Seal the rear cover of a spindle motor against cutting fluid and oil mist, at up to about 80 °C. The cover is a flat disc 70 mm across with a central nose of 31.9 mm. The shield behind it has a flat face with a bearing bore of 32 mm. Round the bore is a square land, level with the face and 39 mm across with rounded corners, and round that an open room for electrical leads, out to 64 mm. Beyond 64 mm the face is flat again. Four M3 screws on a 44 mm circle, at 45° to the square's sides, pull the cover down until it stands 0.85 mm off the shield. A plastic plug in the room ends level with the shield's face and should be kept from rattling. The cover comes off at every service. 100 a year, plus spares.

The fluid comes from outside the rim and down the screw holes, and both paths have to be closed. One flat sheet does it: the rim seals on the 3 mm band between 64 and 70 mm, and the middle seals round the screws on the square land. Since the sheet also spans the lead room, it presses lightly on the plug and keeps it quiet.

NBR stands oil and cutting fluid at 80 °C. It is cut by laser from 1 mm sheet, so 100 a year and spares need no die. Squeezed to 0.85 mm it is compressed by 15%, enough to seal without bulging far.

The outside is 70 mm, flush with the cover. The centre hole is 33 mm, so the rubber stays 0.5 mm back from the bearing bore and can't be pinched by the nose. The screw holes are 3.4 mm, and the screws hold the gasket in place while the cover goes on.

The model, in CadQuery:

```python
"""Cover gasket."""

from math import cos, radians, sin
import cadquery as cq

LEAD = 0.5  # how far the rubber stays back from the bearing bore
CLEARANCE = {2.5: 2.9, 3: 3.4, 4: 4.5, 5: 5.5}
GASKET_T = 1.0


def polar(radius, angle):
    return radius * cos(radians(angle)), radius * sin(radians(angle))


def bolt_circle(diameter, count, first=0.0):
    return [polar(diameter / 2, first + 360 * k / count) for k in range(count)]


# Hybrid angular-contact spindle bearing 7002, 15 degrees, class P4, greased for life behind a non-contact seal on each side.
MOTOR_OUTER = 32
COVER_D = 70
COVER_SCREW = 3
COVER_HOLES = bolt_circle(44, 4, 45)

gasket = (
    cq.Workplane("XY")
    .circle(COVER_D / 2)
    .circle(MOTOR_OUTER / 2 + LEAD)
    .pushPoints(COVER_HOLES)
    .circle(CLEARANCE[COVER_SCREW] / 2)
    .extrude(GASKET_T)
)

result = gasket
```
